Two metal saddles carry a turning drum of 47 kg. The bridge is the deck that they stand on, and it ties them to the cradle's side members.

Datum: the deck's middle, x along the drum.

- Side members, 25 mm thick, lie under it at x = ±175. Their tops are 91 mm above the table, with M8 threads at y = ±55.
- Blocks 25 mm thick and 100 mm long in y stand under it at x = ±137, tops also at 91 mm, with M8 threads at y = ±30.
- The saddles' feet, 22 mm wide at x = ±137, must stand 110 mm above the table. Their M8 threads, 18 mm deep, are at y = ±62 and open downward.
- Each saddle presses down with 230 N for months, and briefly with 720 N. The drum rests on rollers at x = ±121, 16 mm inward of the saddle's middle.
- The drum's lowest point sweeps 116 mm above the table.
- Saline drips on it. 30 a year.

The levels fix the thickness: 110 − 91 = 19 mm, a plate size. Since each saddle stands directly above a block, the deck is mostly squeezed: 230 N over 100 × 22 mm is 0.1 MPa on average. But the rollers also tip the saddle inward, with 230 N × 16 mm = 3.7 N m, and its screws hold it back. Say that their preload has crept away and that only the inner half of the foot bears, with its pressure rising toward the edge. Then 3.7 N m over a lever of 7.3 mm is 500 N on 100 × 11 mm, or 0.9 MPa at the edge. The two screws pull with the other 270 N, which is 2 MPa under their heads. If the deck took the whole moment, its 150 × 19 mm would bend at 0.4 MPa. HDPE can hold all that for months, and it doesn't corrode.

It is routed in one set-up from above. Eight screws go down into side members and blocks. Their heads sit in counterbores 9 mm deep, so the saddles lie flat over them and nothing stands up toward the drum.

The four saddle screws come from below through plain 9 mm holes. At y = ±62 they clear the ends of the blocks, so their heads are free underneath. The deck is 150 mm wide, which leaves 8.5 mm outside those holes, and 375 mm long, flush with the side members' outer faces.

The model, in build123d:

```python
"""Bridge. z = 0 is its underside, 91 mm above the table."""

from build123d import *

CLEARANCE = {3: 3.4, 4: 4.5, 5: 5.5, 6: 6.6, 8: 9}
COUNTERBORE = {6: 11, 8: 14}
BASE_T, WALL_T = 19, 25
SUPPORT_X = 175
BRIDGE_W = 150
BRIDGE_L = 2 * SUPPORT_X + WALL_T
BRIDGE_SCREW_Y = 55
BLOCK_SCREW_Y = 30
CRADLE_SINK = 9
SADDLE_X = 126
SADDLE_T = 22
SADDLE_MIDDLE = SADDLE_X + SADDLE_T / 2
SADDLE_SCREW_Y = 62
UP = (Align.CENTER, Align.CENTER, Align.MIN)
DOWN = (Align.CENTER, Align.CENTER, Align.MAX)


def corners(x, y):
    return [(x, y), (-x, y), (-x, -y), (x, -y)]


def at_height(z, points):
    return [(x, y, z) for x, y in points]


def hole(d, depth):
    Cylinder(d / 2, depth, align=DOWN, mode=Mode.SUBTRACT)


def counterbored(size, sink, through):
    hole(COUNTERBORE[size], sink)
    hole(CLEARANCE[size], through)


SUPPORT_SCREWS = corners(SUPPORT_X, BRIDGE_SCREW_Y)
SADDLE_SCREWS = corners(SADDLE_MIDDLE, SADDLE_SCREW_Y)
BLOCK_SCREWS = corners(SADDLE_MIDDLE, BLOCK_SCREW_Y)

with BuildPart() as bridge:
    Box(BRIDGE_L, BRIDGE_W, BASE_T, align=UP)
    with Locations(*at_height(BASE_T, SUPPORT_SCREWS + BLOCK_SCREWS)):
        counterbored(8, CRADLE_SINK, BASE_T)
    with Locations(*at_height(BASE_T, SADDLE_SCREWS)):
        hole(CLEARANCE[8], BASE_T)

result = bridge.part
```
